Design the link between shoulder and elbow of a robot arm. Distances run along the link from the shoulder axis.

- Shoulder joint: its face is at 106 mm. A 104 mm spigot projects 60 mm from it into the link, with 24 radial M6 threads 8.5 mm from the face. A rubber band, 17 mm wide on a seat 123 mm across, hides the screws.
- Elbow joint: its face is at 685 mm, 120 mm across. It has a 66 mm spigot 14 mm long, eight M8 threads on an 82 mm circle and, on a 104 mm circle, a slip-fit hole for a 6 mm dowel that is pressed into the link. The hole is on the hose holders' side, midway between two threads.
- Two hose holders with M6 studs, 7 mm long, seat 59 mm from the link's centre line at 480 mm, and 62 mm at 620 mm. A curved plate, 52 × 32 mm at 62.5 mm radius, sits opposite them at 147 mm.

The peak moment is 1,500 N m at the shoulder. Leads run through the inside. No screws may show, and both joints must come off. We need 500 a year.

Two different ends, bosses and a cable way in one hollow piece call for a cored sand casting in A356, with only the ends milled.

The wall is nominally 6 mm. At the waist, 108 mm outside and 96 mm inside, 1,500 N m gives 32 MPa. The wall is thinnest near 265 mm, where the outside curves in and the core runs straight: about 5.4 mm, between 109.1 and 98.3 mm across, which gives 35 MPa.

At the foot a bore 60 mm deep takes the shoulder's spigot. Its 24 countersunk holes lie in the band's rebate, and each M6 takes 4 × 1,500 / (24 × 0.104) = 2.4 kN.

The elbow joint's threads run along the arm, so the casting closes in to a flange 14 mm thick. The M8 heads bear on its inner side, in a seat 97 mm across. A long bit reaches them through the foot, since the bore stays wide all the way.

The hose bosses go on inside the wall. Their threads therefore end blind and let no dust in. In there they narrow toward the centre line, from 22.7 to 22 mm across. If they went on widening, to 24.4 mm, the sand core could not leave its box. A small raised pad gives the curved plate its seat.

The model, in CadQuery:

```python
"""Upper arm."""

import math
import cadquery as cq

UPPER_ARM = 900
PITCH = {6: 1}
CLEARANCE = {6: 6.6, 8: 9}
SUNK_HEAD = 2.24  # ISO 10642, in diameters
SUNK_BY = 0.06  # head under the surface, in diameters

ARM_SOCKET = dict(d=126, pilot=104, depth=60, band=17, rubber=1.5, screws=(6, 20, 24))
TOP_SOCKET = dict(pilot=66, depth=14, screws=(8, 30, 8), circle=82, seat=(97, 6), dowel=(6, 12), dowel_circle=104)
J2_REACH, J3_REACH = 106, 215
ARM_END = UPPER_ARM - J3_REACH  # where the arm meets the elbow joint's face
ARM_SKIN = ((63, 128), (56, 215), (54, 330), (54, 480), (56, 600), (60, ARM_END))
ARM_WALL = 6
BOSS_TOP, BOSS_DRAFT, BOSS_DEEP, HOLDER_STUD = 18, 12, 15, 7
BOSS_END, CORE_DRAFT = 22, 5  # the hose bosses inside the wall
ARM_BOSSES = ((59, 480), (62, 620))  # (top, place): hose holders behind the upper arm
PLATE = dict(r=62.5, at=147, wide=52, high=32)  # rating plate


def turned(points, plane="XZ"):
    """Half a section in (radius, z), revolved about Z."""
    return cq.Workplane(plane).polyline(points).close().revolve(360, (0, 0, 0), (0, 1, 0))


def outward(body, x=0, z=0):
    """Turns a body's z to +x and puts its origin at (x, 0, z)."""
    return body.rotate((0, 0, 0), (0, 1, 0), 90).translate((x, 0, z))


def radius_at(rows, z):
    (r0, z0), (r1, z1) = next(pair for pair in zip(rows, rows[1:]) if pair[1][1] >= z)
    return r0 + (r1 - r0) * (z - z0) / (z1 - z0)


def inside(rows, wall, start, end):
    """The rows of the room behind a skin, from start to end."""
    places = [start, *(z for _, z in rows if start + 15 < z < end - 15), end]
    return [(radius_at(rows, z) - wall, z) for z in places]


def boss(high):
    """A round boss, its top at z = 0."""
    return turned([(0, 0), (BOSS_TOP / 2, 0), (BOSS_TOP / 2 + high * math.tan(math.radians(BOSS_DRAFT)), -high), (0, -high)])


def core_boss():
    """What shapes a boss inside the wall. It narrows toward the centre line, so that the sand core leaves its box."""
    r = BOSS_END / 2
    return turned([(0, 0), (r + BOSS_DEEP * math.tan(math.radians(CORE_DRAFT)), 0), (r, -BOSS_DEEP), (0, -BOSS_DEEP)])


def link_room(bore, bosses):
    """The cored room of a link. The bosses go on inside the wall, so that their threads stay blind."""
    room = turned([(0, bore[0][1]), *bore, (0, bore[-1][1])], "YZ")
    for top, z in bosses:
        room = room.cut(outward(core_boss(), top, z))
    return room


def upper_arm_skin():
    high = PLATE["high"] + 2
    pad = (
        cq.Workplane("XY", origin=(0, 0, PLATE["at"] - high / 2))
        .circle(PLATE["r"])
        .extrude(high)
        .intersect(
            cq.Workplane("XY")
            .box(PLATE["r"] + 1, PLATE["wide"] + 2, high, centered=(False, True, True))
            .translate((-PLATE["r"] - 1, 0, PLATE["at"]))
        )
    )
    collar = ARM_SKIN[0][0]
    skin = (
        cq.Workplane("YZ")
        .moveTo(0, J2_REACH)
        .lineTo(collar, J2_REACH)
        .lineTo(*ARM_SKIN[0])
        .spline(ARM_SKIN[1:], includeCurrent=True)
        .lineTo(0, ARM_END)
        .close()
        .revolve(360, (0, 0, 0), (0, 1, 0))
        .union(pad)
    )
    for top, z in ARM_BOSSES:
        skin = skin.union(outward(boss(9), top, z))
    return skin


def upper_arm_bore():
    """The cored room, as (radius, z); both ends are bored out of it. It narrows to the flange at the top."""
    foot, way, neck = J2_REACH, ARM_SOCKET["pilot"] / 2 - 2.5, TOP_SOCKET["pilot"] / 2 - 2.5
    first, flange = foot + ARM_SOCKET["depth"] + 3, ARM_END - TOP_SOCKET["depth"]
    return [
        (way, foot), (way, first),
        *inside(ARM_SKIN, ARM_WALL, first + 61, flange - 14),
        (TOP_SOCKET["seat"][0] / 2 - 1, flange - 4), (neck, flange - 2.5), (neck, ARM_END),
    ]


arm = upper_arm_skin().cut(link_room(upper_arm_bore(), ARM_BOSSES))

# the foot: the bore for the pilot and the rebate for the band
s = ARM_SOCKET
r, ledge, rebate = s["pilot"] / 2, J2_REACH + s["depth"], s["d"] / 2 - s["rubber"]
arm = arm.cut(turned([(0, J2_REACH - 1), (r + 1.5, J2_REACH - 1), (r, J2_REACH + 0.5), (r, ledge), (0, ledge)]))
arm = arm.cut(
    cq.Workplane("XY", origin=(0, 0, J2_REACH - 1)).circle(rebate + 6).circle(rebate).extrude(s["band"] + 1)
)

# the head: the bore for the pilot
t = TOP_SOCKET
r, flange = t["pilot"] / 2, ARM_END - t["depth"]
arm = arm.cut(turned([(0, ARM_END + 1), (r + 1.5, ARM_END + 1), (r, ARM_END - 0.5), (r, flange), (0, flange)]))

# the seat of the screws' heads under the top flange
arm = arm.cut(cq.Workplane("XY", origin=(0, 0, flange)).circle(t["seat"][0] / 2).extrude(-t["seat"][1]))

# countersunk screws round the foot
size, _, count = s["screws"]
r, sink, depth = CLEARANCE[size] / 2, round((SUNK_HEAD + 2 * SUNK_BY) * size, 2), (s["d"] - s["pilot"]) / 2
screw = outward(turned([(0, 0.1), (sink / 2 + 0.1, 0.1), (r, r - sink / 2), (r, -depth), (0, -depth - 0.6 * r)])).val()
arm = arm.cut(
    cq.Workplane("XY", origin=(0, 0, J2_REACH + s["band"] / 2))
    .polarArray(rebate, 180 / count, 360, count)
    .eachpoint(lambda loc: screw.moved(loc))
)

# screws and dowel of the top flange
size, _, count = t["screws"]
arm = arm.cut(
    cq.Workplane("XY", origin=(0, 0, ARM_END))
    .polarArray(t["circle"] / 2, 180 / count, 360, count)
    .circle(CLEARANCE[size] / 2)
    .extrude(-t["depth"] - 1)
)
r, depth = (t["dowel"][0] - 0.02) / 2, t["dowel"][1] / 2 + 1
dowel = turned([(0, 0), (r, 0), (r, -depth), (0, -depth - 0.6 * r)])
arm = arm.cut(dowel.translate((t["dowel_circle"] / 2, 0, ARM_END)))

# threads of the hose holders
size, thread = 6, HOLDER_STUD + 1.5
r, depth = (size - PITCH[size]) / 2, thread + 2 * PITCH[size]
stud = turned([(0, 0), (size / 2, 0), (size / 2, -thread), (r, -thread), (r, -depth), (0, -depth - 0.6 * r)])
for top, z in ARM_BOSSES:
    arm = arm.cut(outward(stud, top, z))

result = arm
```
